Each finger of our prosthetic hand needs a cover for its first segment: four a hand, 160 a year. It dresses the back and keeps the loose knuckle pin from sliding out, yet a clinic must get it off without tools to change that pin.

Datum: the finger's axis at the knuckle, z to the tip, y to the palm side. The segment is 16.4 mm wide at the pin, 16.6 at z 8 and 14.2 at z 36; its rounded back lies at y -7.7 at the pin and -7.8 at z 8, falling to -7.4. The 4 x 16 mm pin crosses at y 1.8, z 0. Each flank has a groove 0.65 mm deep from z 8.3 to 12.7, with its ledge at y 0.9.

A fixed block on the palm, 8 mm wide, reaches over the back to z 5.5 when the finger is straight. The next segment's cover, hinged at z 36, has a notch 6.8 mm wide and 3 mm deep past its pin. Neighbouring fingers stand at least 20 mm apart. Expect knocks and sweat.

The cover has to spring, so it is a thin PETG print: 1.7 mm on the back, 1.2 mm at the sides, with 0.1 mm play on the segment. It is printed on its side, so the layers run along the cheeks and snapping it on doesn't pull them apart.

Two oval cheeks reach from z -6.8 to 20 and close off both ends of the pin. Each hangs from the back plate by a neck 8 mm wide and carries a 0.55 mm barb. The barb sits about 7.4 mm from the neck's root, so the strain in snapping is near 1.5 x 1.2 x 0.55 / 7.4² = 1.8%. A fingernail under the cheek frees it.

The rear has a notch 8.6 mm wide down to z 6, which clears the palm's block. The far end narrows to a 6 mm tab that runs 2.5 mm past the next pin into the neighbouring cover's notch, so the back looks closed.

The part in build123d (millimetres):

```python
"""Proximal shell."""

import math
from build123d import *

PROXIMAL_L = 36
DIGIT_FULL = 3.7
BELLY = 8.6
PROXIMAL_ROWS = [(-8, 7.9, 7.5), (0, 8.2, 7.7), (8, 8.3, 7.8), (17, 7.8, 7.7), (26, 7.2, 7.5), (34, 7.1, 7.4), (43, 7.1, 7.4)]
SHELL_T, SHELL_BACK, SHELL_PLAY, TAB_W, TAB_L = 1.2, 1.7, 0.1, 6, 2.5
CLIP, CLIP_Y, CLIP_W, CLIP_L = 0.55, 1, 2.4, 4
TAB = [(12, -13), (7.8, -8, 6), (6, -3.2, 4), (TAB_W / 2, -1.8, 1), (TAB_W / 2, TAB_L, 1.5)]
PROXIMAL_SHELL = dict(edge=-6.4, rear=[(12, -2), (5.5, -4.7, 1), (4.3, -4.7), (4.3, 6, 0.6)], far=TAB, cheek=(-6.8, 20), bridge=(6.5, 14.5))
FAR = 80


def sin(angle):
    return math.sin(math.radians(angle))


def cos(angle):
    return math.cos(math.radians(angle))


def outline(corners, radius=0):
    """A polygon; a corner's third number is its radius."""
    with BuildSketch() as sketch:
        Polygon(*[c[:2] for c in corners], align=None)
        for c in corners:
            if r := c[2] if len(c) > 2 else radius:
                fillet(sketch.vertices().sort_by_distance((*c[:2], 0))[0], r)
    return sketch.sketch


def both_sides(half):
    return [*half, *[(-c[0], *c[1:]) for c in reversed(half)]]


def bow(z, x0, x1, mid, y, full):
    """Half a superellipse at height z, from (x1, mid) over y to (x0, mid)."""
    points = []
    for angle in range(0, 181, 15):
        r = (abs(cos(angle)) ** full + abs(sin(angle)) ** full) ** (-1 / full)
        points.append(((x0 + x1) / 2 + (x1 - x0) / 2 * r * cos(angle), mid + (y - mid) * r * sin(angle), z))
    way = Vector(0, (y - mid) * math.radians(15), 0)
    return Edge.make_spline(points, [way, -way], parameters=list(range(len(points))), scale=False)


def saddle(rows, out, back):
    """The core's back on straight flanks, grown by out at the sides and by back on top."""
    hoops = []
    for z, w, h in rows:
        x, y = w + out, BELLY + out
        hoops.append(Wire([bow(z, -x, x, 0, -h - back, DIGIT_FULL), *Wire.make_polygon([(-x, 0, z), (-x, y, z), (x, y, z), (x, 0, z)], close=False).edges()]))
    return Solid.make_loft(hoops)


def clips(rows, bridge, play=0):
    """A barb inside each cheek of a shell, or with play its groove in the core; a fingernail under the cheek frees it."""
    root, tip, ledge = rows[2][1] + 0.6, rows[2][1] - CLIP - play, CLIP_Y - play
    with BuildPart() as part:
        with BuildSketch(Plane.XY.offset(sum(bridge) / 2 - CLIP_L / 2 - 2 * play)):
            add(outline([(root, ledge), (tip, ledge), (tip, CLIP_Y + 0.4 + play), (root, CLIP_Y + CLIP_W + play)]))
            mirror(about=Plane.YZ)
        extrude(amount=CLIP_L + 4 * play, dir=(0, 0, 1))
    return part.part


def shell(rows, length, edge, rear, far, cheek, bridge):
    """A back plate with two oval cheeks that cover the pin; its far end reaches into the next shell's notch."""
    with BuildPart() as part:
        add(saddle(rows, SHELL_PLAY + SHELL_T, SHELL_PLAY + SHELL_BACK))
        add(saddle([(rows[0][0] - 1, *rows[0][1:]), *rows[1:-1], (rows[-1][0] + 1, *rows[-1][1:])], SHELL_PLAY, SHELL_PLAY), mode=Mode.SUBTRACT)
        with BuildSketch(Plane.YZ):
            add(outline([(-12, -6), (edge, -6), (edge, bridge[0], 0.3), (0, bridge[0] - 3), (0, bridge[1] + 3), (edge, bridge[1], 0.3), (edge, length + 5), (-12, length + 5)]))
            with Locations((0.9, sum(cheek) / 2)):
                Ellipse(5.2, (cheek[1] - cheek[0]) / 2)
        extrude(amount=12, both=True, mode=Mode.INTERSECT)
        with BuildSketch(Plane.XZ.offset(-edge - 0.2)):
            Rectangle(30, 2 * FAR)
            half = [*reversed(rear), *[(c[0], length + c[1], *c[2:]) for c in far]]
            add(outline(both_sides(half)), mode=Mode.SUBTRACT)
        extrude(amount=8, mode=Mode.SUBTRACT)
        add(clips(rows, bridge))
    return part.part


result = shell(PROXIMAL_ROWS, PROXIMAL_L, **PROXIMAL_SHELL)
```
